To lock a 16 mm pipe joint, a press jaw drives this ring once along a slotted plastic cone, closing the cone by about 0.8 mm on the radius; the ring must then hold it closed for good, with no latch, at a friction that may be as low as 0.1. Measured from the cone's large end, the cone falls from 20.8 to 19.2 mm diameter at 2.2 mm, stays parallel to 3.8 mm, falls to 17.6 mm at 6.0 mm and runs parallel to its tip at 8.0 mm, with a bead 0.2 mm high over the last 0.8 mm; a flange 3.4 mm behind the large end stops the ring. Pipe of up to 16.3 mm passes through it, the jaw closes radially and needs a slope to push on (3 to 5 kN along the axis, estimated), the room is 28 mm across, the ring must not drop off before use, and the yearly need is 1,000,000.

A ring that stays in hoop tension for good should not creep, so it is metal: C360 brass, turned from tube, with the stepped bore and the outside cut together.

The bore copies the cone at 20.7, 19.1 and 17.5 mm, a light grip that stops rattle. Over the first 2.2 mm of travel the ramps close the cone. The last 1.2 mm run on parallel dwells, which cannot push the ring back as a 20 degree ramp would. A shallow groove takes the cone's bead and keeps the ring on until it is pressed.

At 11.4 mm long, the ring ends flush with the cone's tip after its 3.4 mm stroke. The front rim is 24.0 mm, with a chamfer 2.2 mm high for the jaw; the back rim is 25.0 mm. Between them a tapered waist saves about 5 g and leaves at least 1.3 mm of wall. Its corners have 0.6 mm radii.

The part in CadQuery (millimetres):

```python
"""Press ring."""

import cadquery as cq

FLANGE_L = 5.2
RING_L, STROKE = 11.4, 3.4
BACK_D, BACK_L = 25.0, 1.6
FRONT_D, FRONT_AT, FRONT_L, FACE_D = 24.0, 8.7, 0.8, 19.6
WAIST_BACK_D, WAIST_FRONT_D, WAIST_R = 23.0, 20.2, 0.6
MOUTH_D, MOUTH_CHAMFER, EDGE = 17.5, 0.3, 0.15  # the 16 mm pipe goes in here
CLOSURE, RAMP_L, DWELL_L = 0.8, 2.2, 1.6  # closure on the radius
BEAD = [(0, 0.8), (0.2, 0.6), (0.2, 0.4), (0, 0)]  # height, and distance from the cone's tip; it keeps the unpressed ring on
CONE_AT = FLANGE_L + STROKE
CONE_END = FLANGE_L + RING_L  # flush with the mouth once pressed
RING_BORE = MOUTH_D + 4 * CLOSURE
TAPER_L = 2 * RAMP_L + DWELL_L


def corners(first, *others):
    """Selector of the sketch's corners at these points."""
    selector = cq.selectors.NearestToPointSelector(first)
    for p in others:
        selector = selector + cq.selectors.NearestToPointSelector(p)
    return selector


def stepped(d):
    """Radius and z along the cone or the ring's bore, from diameter d to the cone's tip."""
    wide, middle, narrow = (d / 2 - k * CLOSURE for k in range(3))
    bead = [(narrow + height, CONE_END - CONE_AT - back) for height, back in BEAD]
    return [(wide, 0), (middle, RAMP_L), (middle, RAMP_L + DWELL_L), (narrow, TAPER_L), *bead]


back, front, mouth = BACK_D / 2, FRONT_D / 2, MOUTH_D / 2
back_rim = [(back, 0), (back, BACK_L)]
waist = [(WAIST_BACK_D / 2, BACK_L), (WAIST_FRONT_D / 2, FRONT_AT)]
front_rim = [(front, FRONT_AT), (front, FRONT_AT + FRONT_L), (FACE_D / 2, RING_L), (mouth + MOUTH_CHAMFER, RING_L), (mouth, RING_L - MOUTH_CHAMFER)]
side = (
    cq.Sketch()
    .polygon([*back_rim, *waist, *front_rim, *reversed(stepped(RING_BORE)), back_rim[0]])
    .vertices(corners(*waist))
    .fillet(WAIST_R)
    .reset()
    .vertices(corners((RING_BORE / 2, 0), *back_rim, front_rim[0]))
    .chamfer(EDGE)
    .reset()
)
ring = cq.Workplane("XZ").placeSketch(side).revolve(360, (0, 0, 0), (0, 1, 0))

result = ring
```
